Two free-running wheels sit either side of a frame, and this non-rotating axle carries both. Take the frame's midplane as datum.

The frame offers a reamed 16 mm H7 bore, with a 0.6 mm chamfer at its back edge. It starts 18 mm behind the datum and ends 21 mm in front, where its own nose locates the front wheel. The back wheel needs something to stand on, 21 mm behind the datum.

Each wheel has two 6202 bearings with a spacer between. With it, their 15 mm inner rings fill the length from 21 to 71 mm on each side, and are 21.4 mm across. An M8 × 20 bolt with a washer 1.5 or 2 mm thick keeps each wheel on. Tightening it must not load the bearings sideways.

The worst case is 707 N on one wheel, 46 mm from the datum. Wheels come off in the field, but the axle stays put. 100 a year.

Bending sets the strength. At the front, the journal begins 20 mm from the datum, so the moment there is 707 × 26 = 18,400 N·mm. On a 15 mm section that is 56 MPa, which S355 bar carries easily.

The axle is turned. Its 16.04 mm seat is pressed into the bore from the back, so nothing has to be welded near the journals. A 20 mm shoulder, 3 mm long, stops it on the frame and also stands the back wheel off at 21 mm. It is smaller than the inner ring, so it clears the seal. At the front the seat tapers down over 3 mm to lead it in.

The ends lie 71.6 mm from the datum, 0.6 mm beyond the bearings. The washers therefore seat on the axle and leave the wheels a little float. Each end is tapped 22 mm deep for the 18 to 18.5 mm of bolt that enters. The shoulder's corners have 0.4 mm fillets.

The part in build123d (millimetres):

```python
"""Fixed axle."""

import math
from types import SimpleNamespace
from build123d import *

AXLE_SPACING = 460
BELT_T = 9
ARCH_Z = 201  # inner face of the top run, which the stiff belt holds above the wheels
ARCH_R = 350
CLEAT_H = 8
LEAD_IN = 0.8
FIXED = SimpleNamespace(
    name="Fixed", wheel="Ribbed wheel", wheel_d=170, crown=0.5, edge_r=6, recess_d=134, hub_d=54, y=46, rim_w=42, hub_w=50,
    bearing=6202, bore=15, od=35, width=11, inner_d=21.4, seal_d=30.5, press=0.2,  # ball bearing 6202-2RS, tight in nylon that has taken up its moisture
    holder="Fixed boss", shaft_d=16, shoulder_d=20, sleeve_d=20, core_d=21,  # axle's seat and shoulder, spacer, bore round it
    bolt=8, pitch=1.25, tap_drill=6.8, head=(13, 5.3))  # ISO 4017 M8
TENSION = SimpleNamespace(
    name="Tension", wheel="Dished wheel", wheel_d=180, crown=1.5, edge_r=6, recess_d=148, hub_d=74, y=49, rim_w=44, hub_w=46,
    bearing=6204, bore=20, od=47, width=14, inner_d=28.6, seal_d=40.6, press=0.2,  # ball bearing 6204-2RS, tight in nylon that has taken up its moisture
    holder="Axle block", shaft_d=22, shoulder_d=28, sleeve_d=25, core_d=26,  # axle's seat and shoulder, spacer, bore round it
    bolt=10, pitch=1.5, tap_drill=8.5, head=(16, 6.4))  # ISO 4017 M10
JOURNAL_PLAY = 0.01  # g6
END_FLOAT = 0.6  # the axle stands proud of the bearings, so the washer seats on it and no bearing is preloaded
TAP_DEPTH, PILOT_DEPTH = 22, 28
AXLE_PRESS = 0.04  # s7 in H7: each axle is pressed home to its shoulder, in a bore that is reamed after welding
SEAT_LEAD, SEAT_SHORT = 3, 1  # length of the taper that leads the seat in, and how far inside the bore it ends
SHOULDER_R = 0.4
EDGE_BREAK = 0.3
DRILL_POINT = 140  # degrees
BEAM_W = 30
BOSS_FLANGE_T = 3
BLOCK_W = 30
INNER_Z = CLEAT_H + BELT_T
FIXED.x, TENSION.x = -AXLE_SPACING / 2, AXLE_SPACING / 2
for hub in (FIXED, TENSION):
    hub.z = INNER_Z + hub.wheel_d / 2
    hub.arch = math.degrees(math.acos(1 - (ARCH_Z - INNER_Z - hub.wheel_d) / (ARCH_R - hub.wheel_d / 2)))
    hub.arch_run = (ARCH_R - hub.wheel_d / 2) * math.sin(math.radians(hub.arch))
    hub.spacer_l = hub.hub_w - 2 * hub.width
    hub.bearing_y = hub.y - hub.hub_w / 2
    hub.end_y = hub.y + hub.hub_w / 2 + END_FLOAT
FIXED.back_y, FIXED.front_y = BEAM_W / 2 + BOSS_FLANGE_T, FIXED.bearing_y  # the faces of boss and block, from the beam's middle
TENSION.back_y = TENSION.front_y = BLOCK_W / 2


def tan(degrees):
    return math.tan(math.radians(degrees))


def corners(sketch, *points):
    return [sketch.vertices().sort_by_distance((*point, 0))[0] for point in points]


hub = FIXED

end, pilot, thread = hub.end_y, hub.tap_drill / 2, hub.bolt / 2
journal, shoulder, seat = (hub.bore - JOURNAL_PLAY) / 2, hub.shoulder_d / 2, (hub.shaft_d + AXLE_PRESS) / 2
tip = [(journal, end - LEAD_IN), (journal - LEAD_IN, end), (thread + EDGE_BREAK, end), (thread, end - EDGE_BREAK),
       (thread, end - TAP_DEPTH), (pilot, end - TAP_DEPTH), (pilot, end - PILOT_DEPTH), (0, end - PILOT_DEPTH - pilot / tan(DRILL_POINT / 2))]
roots = [(journal, -hub.bearing_y), (seat, -hub.back_y)]
with BuildPart() as shaft:
    with BuildSketch(Plane.XZ) as section:
        Polygon(*[(r, -z) for r, z in tip[::-1]], roots[0], (shoulder, -hub.bearing_y), (shoulder, -hub.back_y), roots[1],
                (seat, hub.front_y - SEAT_SHORT - SEAT_LEAD), (journal, hub.front_y - SEAT_SHORT), *tip, align=None)
        fillet(corners(section, *roots), SHOULDER_R)
    revolve(axis=Axis.Z)

result = shaft.part
```
